At a robot's elbow, four wrist cables end in round sockets, from which a separate wrist loom runs on through a hollow shaft; this plate holds the sockets, 300 a year. Seen from behind, with the shaft's axis as datum, it shares two M5 screws of a flat bracket, 40 and 64 mm to the right and 30 above, and an air union's nut, 17 across flats, stands 92 right and 54 above. The sockets need 16.3 mm holes and 19 mm nuts, their plugs are 16 across and end 47 mm in front of the plate, the leads must then turn into the shaft, and the incoming cables arrive from a bracket wall 150 to the right. Loads are those of plugging by hand.

The sockets must face the shaft, square to the bracket, so the plate is an angle: 2 mm DC01, laser-cut and bent once. Hand forces ask for no more.

Its upright faces the shaft from 102 mm away. A 47 mm plug then leaves 55 mm for the leads to turn in, and the incoming cables still have 46 mm between bracket wall and plate, less the sockets' tails.

The sockets stand in a square of 26 mm pitch. That leaves 4 mm between the corners of neighbouring nuts and 10 mm between plugs for fingers. The plate is 56 mm wide, so its upper edge clears the air union's nut by 1.5 mm if a flat of the nut faces it. A corner would leave only 0.2 mm, less than the play in the screw holes, so the nut is tightened with a flat toward the plate before the plate goes on. The foot lies under the bracket's own two screws and needs no threads of its own. The free corners are rounded to 6 mm.

The part in CadQuery (millimetres):

```python
"""Loom plate. Lies on the service bracket, under the same two screws.

The origin is on the foot's underside, 16 mm above the shaft's axis; seen from behind, X points left, Y down and Z toward the viewer.
"""

import cadquery as cq

CLEARANCE = {3: 3.4, 4: 4.5, 5: 5.5, 6: 6.6, 8: 9, 10: 11, 12: 13.5}

SHEET = 2
BRACKET_SCREWS = ((-40, -10), (-64, -10))

HARNESS = {
    "J1 power": (10, 3, 3), "J1 encoder": (6, 2, 3), "J2 power": (10, 0, 3), "J2 encoder": (6, 1, 3),
    "J3 power": (8, 1, 2), "J3 encoder": (6, 0, 2), "J4 power": (8, 1, 1), "J4 encoder": (6, 0, 1),
    "J5 power": (7, 2, 2), "J5 encoder": (6, 3, 2), "J6 power": (7, 2, 1), "J6 encoder": (6, 3, 1),
    "user": (8, 2, 0), "air": (8, 0, 0), "earth": (4, 1, 0),
}
WRIST_HARNESS = [name for name in HARNESS if name[:2] in ("J5", "J6")]
LOOM_Y, LOOM_DROP, LOOM_PITCH, LOOM_MIDDLE = (-34, -104), 4, 26, 34  # the plate's toe and heel; its middle below the bracket's; the sockets' pitch, and their middle above the foot
LOOM_THREADS = (16, 12)


def sheet_angle(toe, heel, high, width, t):
    """An angle as it comes from the brake; inside radii are one thickness."""
    return (
        cq.Workplane("XZ", origin=(0, width / 2, 0))
        .moveTo(toe, 0)
        .lineTo(heel + 2 * t, 0)
        .tangentArcPoint((-2 * t, 2 * t))
        .lineTo(heel, high)
        .lineTo(heel + t, high)
        .lineTo(heel + t, 2 * t)
        .tangentArcPoint((t, -t))
        .lineTo(toe, t)
        .close()
        .extrude(width)
        .edges("(|X and >Z) or (|Z and >X)")
        .fillet(6)
    )


def loom_spot(name):
    """The sockets stand in the order in which their cables come through the bracket's wall."""
    _, column, row = HARNESS[name]
    return (row - 1.5) * LOOM_PITCH, (2.5 - column) * LOOM_PITCH


width = 2 * LOOM_PITCH + 4
screw_holes = (
    cq.Workplane("XY")
    .pushPoints([(x, y - LOOM_DROP) for x, y in BRACKET_SCREWS])
    .circle(CLEARANCE[5] / 2)
    .extrude(SHEET)
)
socket_holes = (
    cq.Workplane("YZ", origin=(LOOM_Y[1], 0, LOOM_MIDDLE))
    .pushPoints([loom_spot(name) for name in WRIST_HARNESS])
    .circle((LOOM_THREADS[0] + 0.3) / 2)
    .extrude(SHEET)
)
plate = (
    sheet_angle(*LOOM_Y, LOOM_MIDDLE + LOOM_PITCH, width, SHEET)
    .cut(screw_holes)
    .cut(socket_holes)
)

result = plate
```
